The cable chain of a travelling carriage needs a floor to lie on, beside and below the robot's beam. The beam's rear face is flat and upright, with its lower edge 49 mm above the level of the tray's underside. It has five M6 threads 27 mm above that edge, 250 mm apart, the first at x = 775 mm. Along the beam, the space between the pedestal and the end cap runs from x = 715 to 1832 mm. The chain is 28 mm high and 58 mm wide, with its middle 44.8 mm from the beam's face. Its fixed end link has two screw holes at x = 772 mm, 18 mm apart across the chain. With the carriage farthest out, the chain lies flat as far as x = 1830 mm, where its bend begins. Chain and lines weigh about 2 kg. Each robot has one tray, 300 a year.

A light load over a long span suits a folded sheet. I cut 1.9 mm DC01 and make two bends, which give a wall, a floor and a lip; the upturned edges stiffen the 1100 mm length.

The tray runs from x = 730 to 1830 mm, so even with the carriage farthest out the chain has floor under it up to its bend. The floor is 84 mm wide outside. That leaves the chain about 14 mm on the beam's side and 8 mm at the lip. The lip is 27 mm high and keeps the lower run from wandering off.

The wall is 90 mm high, so it laps 41 mm up the beam's face. Five M6 screws hold it there, 250 mm apart and 76 mm above the underside. Two 4.5 mm holes in the floor take the chain's fixed end.

CAD program (build123d, mm):

```python
"""Chain tray. The origin lies on the beam's rear face, at the tray's underside and at its end by the pedestal: x = 0 here is x = 730 along the beam."""

import math
from build123d import *

UP = (0, 0, 1)
BACK = (0, 1, 0)
CLEAR = {3: 3.4, 4: 4.5, 5: 5.5, 6: 6.6, 8: 9, 10: 11}
BEAM_W = 152.4
TRAY_X, TRAY_Z, TRAY_W, TRAY_LIP, TRAY_WALL, TRAY_T = (730, 1830), 296, 84, 27, 90, 1.9
TRAY_SCREWS, TRAY_SCREW_Z = [775 + 250 * k for k in range(5)], 372
CHAIN_SCREW = 9
CHAIN_SCREW_IN = 12
TRAVERSE_CHAIN_Y, TRAVERSE_CHAIN_X = 121, (760, 1025, 120)  # fixed end, bend, moving end


def facing(point, way, x_dir=None):
    return Plane(point, x_dir=x_dir, z_dir=way).location


def both(width, middle=0):
    return (middle - width / 2, middle + width / 2)


def rounds(points, way, d, length, mode=Mode.ADD):
    with Locations(*[facing(p, way) for p in points]):
        Cylinder(d / 2, length, align=(Align.CENTER, Align.CENTER, Align.MIN), mode=mode)


def holes(points, way, d, depth):
    rounds(points, way, d, depth, Mode.SUBTRACT)


def shape(*corners):
    """A face through corners (x, y) or (x, y, radius)."""
    ends, edges = [], []
    for k, corner in enumerate(corners):
        here = Vector(corner[:2])
        a, b = ((Vector(c[:2]) - here).normalized() for c in (corners[k - 1], corners[(k + 1) % len(corners)]))
        radius, half = corner[2] if len(corner) > 2 else 0, math.radians(a.get_angle(b)) / 2
        reach = radius / math.tan(half)
        ends.append((here + a * reach, here + (a + b).normalized() * radius * (1 / math.sin(half) - 1), here + b * reach))
    for (start, middle, end), (following, _, _) in zip(ends, ends[1:] + ends[:1]):
        if (end - start).length > 1e-6:
            edges.append(Edge.make_three_point_arc(start, middle, end))
        if (following - end).length > 1e-6:
            edges.append(Edge.make_line(end, following))
    return Face(Wire(edges))


def beside(path, distance):
    """The path moved to its left."""
    ways = [(Vector(b[:2]) - Vector(a[:2])).normalized() for a, b in zip(path, path[1:])]
    lefts = [Vector(-w.Y, w.X) for w in ways]
    moved = [Vector(p[:2]) + (m + n) * (distance / (1 + m.dot(n))) for p, m, n in zip(path, lefts[:1] + lefts, lefts + lefts[-1:])]
    return [(p.X, p.Y) for p in moved]


def bent(path, thickness, radii=None):
    """The section of a bent sheet that lies to the left of the path; inside radii of one thickness unless given."""
    radii = radii or [thickness] * (len(path) - 2)
    turns = [(Vector(b) - Vector(a)).cross(Vector(c) - Vector(b)).Z > 0 for a, b, c in zip(path, path[1:], path[2:])]
    near = [0, *(r + thickness * left for r, left in zip(radii, turns)), 0]
    far = [0, *(r + thickness * (not left) for r, left in zip(radii, turns)), 0]
    return shape(*[(*p, r) for p, r in zip(path, near)], *[(*p, r) for p, r in zip(beside(path, thickness), far)][::-1])


def along(face, plane, span, mode=Mode.ADD):
    """Extrudes a face drawn on a plane between two heights above it."""
    extrude(plane.offset(min(span)) * face, amount=abs(span[1] - span[0]), dir=plane.z_dir, mode=mode)


with BuildPart() as tray:
    along(bent([(0, TRAY_WALL), (0, 0), (TRAY_W, 0), (TRAY_W, TRAY_LIP)], TRAY_T), Plane.YZ, (0, TRAY_X[1] - TRAY_X[0]))
    holes([(x - TRAY_X[0], 0, TRAY_SCREW_Z - TRAY_Z) for x in TRAY_SCREWS], BACK, CLEAR[6], TRAY_T)
    holes([(TRAVERSE_CHAIN_X[0] + CHAIN_SCREW_IN - TRAY_X[0], y, 0) for y in both(2 * CHAIN_SCREW, TRAVERSE_CHAIN_Y - BEAM_W / 2)], UP, CLEAR[4], TRAY_T)

result = tray.part
```
